The door in a toy quadcopter's belly carries the battery on its inside and the camera on its outside. Its owner opens it with one finger, without tools, by at least 70 degrees.

From the hinge axis, y to the rear and z up:

- Two cradles, 16.0 to 18.6 mm either side of the middle, leave a space of 2.6 x 2.6 mm round the axis.
- The opening is 30 mm wide and runs from y = −4.8 to y = 62.95. The belly's skin there lies between z = −2.0 and −1.3.
- Battery: 20 x 42.5 x 7.5 mm, underside at z = −3.1, pressed down by foam. Fixed walls beside it are 22.4 mm apart outside.
- The camera's bracket has a foot 1.8 mm thick, with 1.4 x 6 mm screws at y = 51.2, 11.5 mm either side.
- Load: 10 N down on the camera, up to 46 mm behind the hinge.
- 50,000 a year.

The load puts 10 x 46 / 63 = 7.3 N on the rear edge. The latch has to hold that and still open with a finger.

Moulded PP bends often without cracking, so hinge, latch and panel can be one piece. The latch is a U-shaped spring, 10 mm wide with legs 1.8 mm thick, and catches the skin by 1 mm. If only the outer leg bent, its strain would be about 4%; the U shares the bend between both legs. The catch's ledge slopes by 11 degrees. That takes up moulding scatter and is too flat to slide open under a pull.

The panel is a pan with a 0.7 mm wall. Two girders 1.2 mm thick stiffen it; they stand outside the battery's fixed walls, with 2 mm to spare. Pins 2.4 mm across turn in the cradles.

The bracket's screws enter two 3 mm bosses with 1.1 mm pilot holes. Ribs tie the bosses to the pan's sides, so the camera's pull doesn't bend the thin floor.

The part in CadQuery (millimetres):

```python
"""Battery door. The hinge's axis lies at y = -24.7, z = 66; y runs to the rear and z up."""

from math import radians, tan
import cadquery as cq

WALL = 0.7
GAP = 0.1  # between mouldings that lie in each other
BELLY = 64
SCREW_L = 6
PILOT_D = 1.1
BOSS_D = 3
FLOOR = BELLY + WALL
DOOR_W, DOOR_FRONT, DOOR_BACK, DOOR_Z, DOOR_GAP = 29.5, -27.7, 38, 62.2, 0.25
HINGE_X = 17.3
HINGE_Y = -24.7
HINGE_D = 2.4
HINGE_Z, HINGE_CHEEK = FLOOR + HINGE_D / 2 + GAP, 1.4
CRADLE_W = 2.6
GIRDER_T = 1.2
GIRDER_TOP = 69.2
GIRDER_FRONT = -19.5
GIRDER_BACK = 34.5
LATCH_W = 10
LATCH_TOP = 75
LATCH_LEG = 1.8
LATCH_SLIT = 2.8
LATCH_CATCH = 1
LATCH_RAMP = 0.25
LATCH_TAB_Z = 60
LATCH_RIB_T = 1.2  # across the door at the latch's root; it merges with the wall of the latch's notch
BRACKET_Y = 26.5
BRACKET_SCREW_X = 11.5


def both_sides(x, y):
    return [(x, y), (-x, y)]


def post(points, d, root, end, draft):
    """Round bosses at the points, d across at their end and wider at their root."""
    height = end - root
    cone = cq.Solid.makeCone(d / 2 + height * tan(radians(draft)), d / 2, height)
    return cq.Workplane("XY", origin=(0, 0, root)).pushPoints(points).eachpoint(lambda loc: cone.moved(loc), True)


def rib(points, width, length, root, end, draft=0.6):
    """Ribs at the points, width by length at their end and wider at their root."""
    more = 2 * (end - root) * tan(radians(draft))
    return (
        cq.Workplane("XY", origin=(0, 0, root))
        .pushPoints(points)
        .rect(width + more, length + more)
        .extrude(end - root, taper=draft)
    )


def latch_slit():
    """The room between the two legs of the door's latch, as a section in y and z."""
    y = DOOR_BACK - LATCH_LEG - LATCH_SLIT / 2
    return [
        (y - LATCH_SLIT / 2, LATCH_TAB_Z),
        (y + LATCH_SLIT / 2, LATCH_TAB_Z),
        (y + 0.6, LATCH_TOP - LATCH_LEG),
        (y - 0.6, LATCH_TOP - LATCH_LEG),
    ]


def door_pan(inset):
    outline = (
        cq.Sketch()
        .push([(0, (DOOR_FRONT + DOOR_BACK) / 2)])
        .rect(DOOR_W - 2 * inset, DOOR_BACK - DOOR_FRONT - 2 * inset)
        .reset()
        .vertices()
        .fillet(1.2 - inset)
        .reset()
        .push([(0, DOOR_BACK)])
        .rect(LATCH_W + 2.4 + 2 * inset, 2 * (LATCH_LEG + LATCH_SLIT + inset), mode="s")
        .reset()
    )
    # drawn at the rim and narrowing towards the outside of the door
    return (
        cq.Workplane("XY")
        .placeSketch(outline)
        .extrude(HINGE_Z - DOOR_Z - inset, taper=1)
        .mirror("XY")
        .translate((0, 0, HINGE_Z))
    )


def make_latch(root, barb):
    narrow = LATCH_W / 2 - (LATCH_TOP - LATCH_TAB_Z) / tan(radians(89))
    taper = (
        cq.Workplane("XZ")
        .polyline([(-LATCH_W / 2, LATCH_TAB_Z), (LATCH_W / 2, LATCH_TAB_Z), (narrow, LATCH_TOP), (-narrow, LATCH_TOP)])
        .close()
        .extrude(-50)
    )
    slit = cq.Workplane("YZ", origin=(-LATCH_W, 0, 0)).polyline(latch_slit()).close().extrude(2 * LATCH_W)
    return (
        cq.Workplane("YZ", origin=(-LATCH_W, 0, 0))
        .polyline([
            (root, DOOR_Z),
            (root + LATCH_LEG + 0.3, DOOR_Z),
            (root + LATCH_LEG + 0.3, LATCH_TAB_Z),
            (DOOR_BACK, LATCH_TAB_Z),
            (DOOR_BACK, FLOOR),
            (barb, FLOOR + LATCH_RAMP),
            (barb, HINGE_Z),
            (DOOR_BACK - 0.3, HINGE_Z + 2.5),
            (DOOR_BACK - 0.8, LATCH_TOP),
            (root + 0.8, LATCH_TOP),
        ])
        .close()
        .extrude(2 * LATCH_W)
        .edges("|X and >Z")
        .fillet(1.3)
        .cut(slit)
        .intersect(taper)
    )


def make_battery_door():
    """A shallow pan between two girders, with hinge pins, a U-shaped spring latch and two bosses for the camera's bracket.
    The latch's ledge slopes by 11 degrees: it takes up what the mouldings scatter, and locks itself."""
    root, barb = DOOR_BACK - 2 * LATCH_LEG - LATCH_SLIT, DOOR_BACK + DOOR_GAP + LATCH_CATCH
    inside = DOOR_Z + WALL / 2

    cheeks = rib(both_sides(DOOR_W / 2 - HINGE_CHEEK / 2 - 0.3, HINGE_Y + 0.5), HINGE_CHEEK, 6, inside, HINGE_Z)
    pin_root, pin_end = DOOR_W / 2 - HINGE_CHEEK, HINGE_X + CRADLE_W / 2
    pin = cq.Workplane("YZ", origin=(pin_root, HINGE_Y, HINGE_Z)).circle(HINGE_D / 2).extrude(pin_end - pin_root)
    girders = rib(
        both_sides((DOOR_W - GIRDER_T) / 2 - 2 * GAP, (GIRDER_FRONT + GIRDER_BACK) / 2),
        GIRDER_T, GIRDER_BACK - GIRDER_FRONT, inside, GIRDER_TOP, 0.5,
    )
    latch_rib = rib([(0, root + LATCH_RIB_T / 2)], DOOR_W - 2 * WALL, LATCH_RIB_T, inside, HINGE_Z)
    bracket_ribs = rib(
        both_sides((BRACKET_SCREW_X + DOOR_W / 2 - WALL) / 2, BRACKET_Y),
        DOOR_W / 2 - WALL - BRACKET_SCREW_X, 1.4, inside, DOOR_Z + SCREW_L - 1.2,
    )
    screws = both_sides(BRACKET_SCREW_X, BRACKET_Y)
    bosses = post(screws, BOSS_D, inside, DOOR_Z + SCREW_L - 0.8, 1)
    pilots = cq.Workplane("XY", origin=(0, 0, DOOR_Z)).pushPoints(screws).circle(PILOT_D / 2).extrude(SCREW_L)

    return (
        door_pan(0)
        .cut(door_pan(WALL))
        .union(make_latch(root, barb))
        .union(cheeks)
        .union(pin)
        .union(pin.mirror("YZ"))
        .union(girders)
        .union(latch_rib)
        .union(bracket_ribs)
        .union(bosses)
        .cut(pilots)
    )


result = make_battery_door()
```
